At each side of the feed wagon a plate must carry the rear edge of the cross conveyor, about 0.4 kN a side. Positions are distance from the wagon's centre, then height above the floor, in mm.

- The body wall's outer face is at 492. Two 40 × 60 tubes lie against it and end at this plate, one from each face: heights 660 to 720 and 540 to 600. Their open ends must be shut.
- The conveyor bolts on with M8 at (590, 390) and (590, 440), an outlet hood with M8 at (600, 670).
- The belt gearbox's torque pin bolts on with M12 at (611, 521), on the left only. It gives up to 470 N, of which 130 N comes from the weight of the overhung motor, and must follow 20 mm of horizontal belt tracking.
- The conveyor's bearing plate lies in the same plane. It reaches 555 in mid-travel, moves 10 mm each way, and spans heights 365 to 465.

We need 120 a year, for a wet barn.

Everything named lies in one plane, so a flat plate is enough: 4 mm S235, laser-cut, welded to wall and tubes and painted with the body.

The shape follows the neighbours. The upper part starts at the wall and covers both tube ends, with an ear up to 720 mm for the higher one. Below 480 mm the plate steps out to 570 mm, to pass the bearing plate. That leaves 15 mm in mid-travel and 5 mm at the outer end. A step at 565 mm would leave nothing there: the two would just touch, and the full travel would be barred. The outer edge is at 675 mm, and the lower outer corner is rounded to 70 mm, because people and cattle pass it. The upper outer corner, at 690 mm, could gash them if it were square: it is rounded to 10 mm, which still covers the end of the outlet hood.

M8 holes are 9 mm. The torque pin gets a horizontal slot, 13.5 mm wide with 20 mm of travel. It is cut in every plate, so one piece turned over serves both sides.

The model, in FreeCAD:

```python
"""Outlet cheek.

x runs outward from the wagon's centre, y up from 415 mm above the floor; z = 0 is the middle of the plate's thickness.
"""

import math
import FreeCAD as App
import Part
from FreeCAD import Vector

WALL_X = 490
WALL_T = 2
SKIN_X = WALL_X + WALL_T
OUTLET_Z = 660
SILL_W, SILL_H = 40, 60
CLEAR = {3: 3.2, 4: 4.5, 5: 5.5, 6: 6.6, 8: 9, 10: 11, 12: 13.5, 16: 17.5}
BELT_DRIVE_ARM = 150
SIDE_DEPTH = 55
DRUM_X = 505
DRUM_Z = 415
BELT_TAKE_UP = 20
CARRIER_T = 4
CARRIER_HALF = 675
CARRIER_ZS = (340, 690)
CARRIER_GAP = 570
REAR_HANG = [(590, 390), (590, 440)]
HOOD_BOLT = (600, 670)
BELT_PIN_AT = (DRUM_X + BELT_DRIVE_ARM * math.sqrt(0.5), DRUM_Z + BELT_DRIVE_ARM * math.sqrt(0.5))


def holes(points, d):
    """Cutters for round holes through the plate."""
    return [Part.makeCylinder(d / 2, CARRIER_T, Vector(x, y, -CARRIER_T / 2)) for x, y in points]


def slots(points, travel, d):
    """Cutters for slots along x through the plate."""
    cutters = []
    a, r, z = travel / 2, d / 2, -CARRIER_T / 2
    for x, y in points:
        p1, p2 = Vector(x - a, y - r, z), Vector(x + a, y - r, z)
        p3, p4 = Vector(x + a, y + r, z), Vector(x - a, y + r, z)
        wire = Part.Wire([
            Part.LineSegment(p1, p2).toShape(),
            Part.Arc(p2, Vector(x + a + r, y, z), p3).toShape(),
            Part.LineSegment(p3, p4).toShape(),
            Part.Arc(p4, Vector(x - a - r, y, z), p1).toShape(),
        ])
        cutters.append(Part.Face(wire).extrude(Vector(0, 0, CARRIER_T)))
    return cutters


def round_corner(plate, x, y, radius):
    """Round the plate's upright edge at (x, y)."""
    edges = [e for e in plate.Edges if e.CenterOfMass.distanceToPoint(Vector(x, y, 0)) < 0.01]
    return plate.makeFillet(radius, edges)


(low, high), step = CARRIER_ZS, DRUM_Z + SIDE_DEPTH + 10
ear = [(SKIN_X + SILL_W, high), (SKIN_X + SILL_W, OUTLET_Z + SILL_H), (SKIN_X, OUTLET_Z + SILL_H)]  # shuts the higher tube
outline = [(SKIN_X, step), (CARRIER_GAP, step), (CARRIER_GAP, low), (CARRIER_HALF, low), (CARRIER_HALF, high), *ear]
points = [Vector(x, y, -CARRIER_T / 2) for x, y in outline]
cheek = Part.Face(Part.makePolygon(points + points[:1])).extrude(Vector(0, 0, CARRIER_T))
cheek = round_corner(cheek, CARRIER_HALF, low, 70)
cheek = round_corner(cheek, CARRIER_HALF, high, 10)
cheek = cheek.cut(holes([*REAR_HANG, HOOD_BOLT], CLEAR[8]))
cheek = cheek.cut(slots([BELT_PIN_AT], BELT_TAKE_UP, CLEAR[12]))  # the torque pin follows the driven drum when the belt is tracked

result = cheek.translated(Vector(0, -DRUM_Z, 0))
Part.show(result)
```
